- Surrounds the rubber O-ring between two DN100 vacuum flanges, and keeps it from being blown outward when the line is above atmospheric pressure.
- Datum: bore axis. The O-ring is 108 mm inside, with a 5.3 mm cord.
- Inside it, a steel ring with a shallow vee supports the cord: 107.7 mm in diameter at the root and 109.1 mm at the edges.
- The flange faces close to 3.9 mm apart.
- Clamps around the joint begin at a radius of 66 mm.
- Fitted by hand after the O-ring, and must then stay on it.
- Up to 1.6 bar absolute inside; bake-out at 200 °C; outside the vacuum.
- 2,000 a year.

The cord has a section of 22.1 mm². Between this ring's vee and the steel one, with the flanges closed, there are only about 19.2 mm². A closed ring would leave the rubber nowhere to go, so this one is split by a 2 mm cut and opens as the cord is squeezed. With 2 mm of radial give, the cord fills 82% of the room. That sets the outside at 128 mm, 2 mm inside the clamps.

The inner vee has 20 degree flanks that fit the cord. Its edges are 117.5 mm across, less than the O-ring's 118.6 mm, so the ring springs over the cord and stays on.

At 3.9 mm it is as wide as the closed gap. It sits outside the vacuum, so aluminium will do, and it is softer than the steel faces that it touches. It is turned, then slit.

The part in CadQuery (millimetres):

```python
"""Outer ring. Split, so that it springs over the O-ring and gives as that is squeezed."""

from math import cos, radians, tan
import cadquery as cq

WEB = 3.9
CORD = 5.3
CORD_ID = 108
VEE = 20
OUTER_RING_D = 128
SPLIT_W = 2


def cord_seat(side):
    """The vee that holds the O-ring, from inside (-1) or outside (1), as (radius, height)."""
    root = (CORD_ID + CORD) / 2 + side * CORD / 2 / cos(radians(VEE))
    edge = root - side * WEB / 2 * tan(radians(VEE))
    return [(edge, -WEB / 2), (root, 0), (edge, WEB / 2)]


split = cq.Workplane("XY").box(OUTER_RING_D, SPLIT_W, WEB, centered=(False, True, True))

result = (
    cq.Workplane("XZ")
    .polyline([(OUTER_RING_D / 2, -WEB / 2), (OUTER_RING_D / 2, WEB / 2), *cord_seat(1)[::-1]])
    .close()
    .revolve(360, (0, 0, 0), (0, 1, 0))
    .cut(split)
)
```
